This part sets a press jack's overload valve on the test bench. It backs the valve's spring, closes the spring's chamber against oil, and is turned from outside with a screwdriver. After setting it is locked for good, so its thread must stay dry.

Depths are from the front face of the valve's boss:

- Thread M12 x 1, 7 mm deep, with an 11 mm core.
- Then a lead-in, 10 mm wide at 8.5 mm depth, into a smooth 8.5 mm bore from 9.8 mm on.
- The spring, 8 mm outside, ends at 14 mm when the valve is set. It presses with 120 N and gains about 41 N per millimetre. The oil acts on 1.43 mm² of the ball.

Allow about a turn of adjustment either way. Nothing may stand out of the face, because a cap snaps over it. 3,000 a year.

A threaded head adjusts and a smooth nose seals. The screw is turned from C45 bar in one chucking, so nose and thread run true to each other, and then slotted and blackened.

The nose is 8.3 mm in diameter and 8 long. Its groove, 6.2 mm at the root and 2 wide, takes a 6 x 1.5 O-ring, squeezed from 1.5 to 1.15 mm in the bore. The seal sits ahead of the thread, which stays dry for the locking compound. Fitted, the ring is about 9.2 mm across, so it passes the thread's 11 mm core without being cut.

The head is M12 x 1, 5 mm long. A turn adds 41 N / 1.43 mm² = 28.7 MPa, about 290 bar. A standard 1.75 mm pitch would give about 500 bar a turn, too coarse.

At 13 mm overall, the screw ends 1 mm below the face when set, which leaves a turn outward.

The part in CadQuery (millimetres):

```python
"""Safety screw. The spring bears on z = 0: nose with its O-ring groove, and slotted head M12 x 1. A turn is 290 bar."""

import cadquery as cq

CORNER_RADIUS = 0.5
SAFETY_POCKET_D = 8.5
SAFETY_THREAD = 12
SAFETY_PITCH = 1
SAFETY_SCREW_L, SAFETY_HEAD_L, SAFETY_PLAY, SAFETY_SLOT_W, SAFETY_SLOT_H = 13, 5, 0.2, 2, 1.5
SAFETY_LAND, SAFETY_GROOVE_D, SAFETY_GROOVE_W = 1, 6.2, 2  # O-ring 6 x 1.5

nose, root, thread = (SAFETY_POCKET_D - SAFETY_PLAY) / 2, SAFETY_GROOVE_D / 2, SAFETY_THREAD / 2
far, head, edge = SAFETY_LAND + SAFETY_GROOVE_W, SAFETY_SCREW_L - SAFETY_HEAD_L, SAFETY_PITCH / 2

screw = (
    cq.Workplane("XZ")
    .moveTo(0, 0)
    .lineTo(nose - 0.3, 0)
    .lineTo(nose, 0.3)
    .lineTo(nose, SAFETY_LAND)
    .lineTo(root, SAFETY_LAND)
    .lineTo(root, far)
    .lineTo(nose, far)
    .lineTo(nose, head - CORNER_RADIUS)
    .tangentArcPoint((CORNER_RADIUS, CORNER_RADIUS), relative=True)
    .lineTo(thread - edge, head)
    .lineTo(thread, head + edge)
    .lineTo(thread, SAFETY_SCREW_L - edge)
    .lineTo(thread - edge, SAFETY_SCREW_L)
    .lineTo(0, SAFETY_SCREW_L)
    .close()
    .revolve(360, (0, 0, 0), (0, 1, 0))
)

slot = (
    cq.Workplane("XY", origin=(0, 0, SAFETY_SCREW_L))
    .rect(2 * SAFETY_THREAD, SAFETY_SLOT_W)
    .extrude(-SAFETY_SLOT_H)
)

result = screw.cut(slot)
```
